Two screw-in legs on the left of a dressing table need something strong to pull on. This part lies on the pedestal floor and holds their nuts. We need 3,000 a year.

Datum: the front leg's axis, in mm. The rear leg is 396 behind it. The front frame's inner face is 9 in front of the datum, with a housing there 10 deep, 46 wide and 18 high. The rear frame's inner face is 427 behind. The case's outer face is 21 outboard, and a drawer passes 24.5 inboard.

A 15 mm wall stands on the part, 18 above the floor, centred 13.5 outboard. Its 4 mm screws come up from below at 63, 209 and 355 behind the datum.

Each M8 nut has a 10 mm barrel, a 30 x 1.8 flange and three 3.5 mm screws on a 21 circle. It pulls down with 2.6 kN when a foot catches.

The nut's pull decides the material. 2.6 kN over the flange's net area of about 583 mm² is 4.5 MPa across the grain, which beech takes. A beech strip also spreads the load along the floor and into the wall above.

The section is 40 x 18 mm: flush with the case outside, 5.5 mm clear of the drawer inside, and as high as the wall's foot. It is planed strip, cut 445.8 mm long, drilled and painted.

The front nut's flange reaches 15 mm forward, past the frame's inner face. The rail therefore runs on 9.8 mm into the housing, which leaves 3.3 mm of wood in front of the nut's seat.

Each seat is 31 mm across and 2 mm deep. The 1.8 mm flange lies below the surface, so the wall can stand over part of it. Barrel holes are 10.5 mm, and the wall screws pass through 4.5 mm holes.

CAD program (CadQuery, mm):

```python
"""Left leg rail.

It lies on z = 0, with both legs' axes on x = 0; -x is outboard and +y rearward.
The brief's datum, the front leg's axis, is at y = -203.
"""

import math

import cadquery as cq

BOARD, WALL_T, THIN, FIT = 18, 15, 3, 0.2
TOP_D = 490
CASE_W = 1062
KNEE_W = 462
OVERHANG = 15
FIXING_PITCH = 146
CLEAR = {3: 3.3, 3.5: 4, 4: 4.5}
PILOT = {3: 2.1, 3.5: 2.5, 4: 2.8, 4.2: 3}
LEG_X = 510
LEG_YS = (-203, 193)
# screw-on tee nut for each leg
LEG_NUT = dict(m=8, pitch=1.25, barrel=10, flange=30, t=1.8, h=12, hole=10.5, pcd=21, screw=3.5)
RAIL_W = 40
RAIL_NOSE = 10
TEE_SEAT = 31
TEE_SINK = 2
BACK_Y, FRONT_Y = TOP_D / 2, OVERHANG - TOP_D / 2
INSIDE_FRONT, INSIDE_REAR = FRONT_Y + BOARD, BACK_Y - THIN - BOARD
WALL_L, WALL_Y = INSIDE_REAR - INSIDE_FRONT, (INSIDE_REAR + INSIDE_FRONT) / 2
WALL_XS = [s * x for s in (-1, 1) for x in ((KNEE_W + WALL_T) / 2, (CASE_W - WALL_T) / 2)]
FIXINGS = (-FIXING_PITCH, 0, FIXING_PITCH)
RAIL_L = WALL_L + RAIL_NOSE - FIT
RAIL_NUTS, RAIL_SCREWS = [(0, y) for y in LEG_YS], [(WALL_XS[-1] - LEG_X, WALL_Y + y) for y in FIXINGS]


def handed(points, hand):
    return [(hand * x, y) for x, y in points]


def nut_screws(nut, centres):
    r = nut["pcd"] / 2
    angles = [math.radians(a) for a in (90, 210, 330)]
    return [(x + r * math.cos(a), y + r * math.sin(a)) for x, y in centres for a in angles]


LEG_NUT_SCREWS = nut_screws(LEG_NUT, RAIL_NUTS)
hand = -1

rail = (
    cq.Workplane("XY", origin=(0, 0, BOARD))
    .moveTo(hand * ((CASE_W - RAIL_W) / 2 - LEG_X), INSIDE_REAR - RAIL_L / 2)
    .rect(RAIL_W, RAIL_L)
    .extrude(-BOARD)
    .pushPoints(RAIL_NUTS)
    .cboreHole(LEG_NUT["hole"], TEE_SEAT, TEE_SINK)
    .pushPoints(LEG_NUT_SCREWS)
    .hole(PILOT[LEG_NUT["screw"]])
    .pushPoints(handed(RAIL_SCREWS, hand))
    .hole(CLEAR[4])
)

result = rail
```
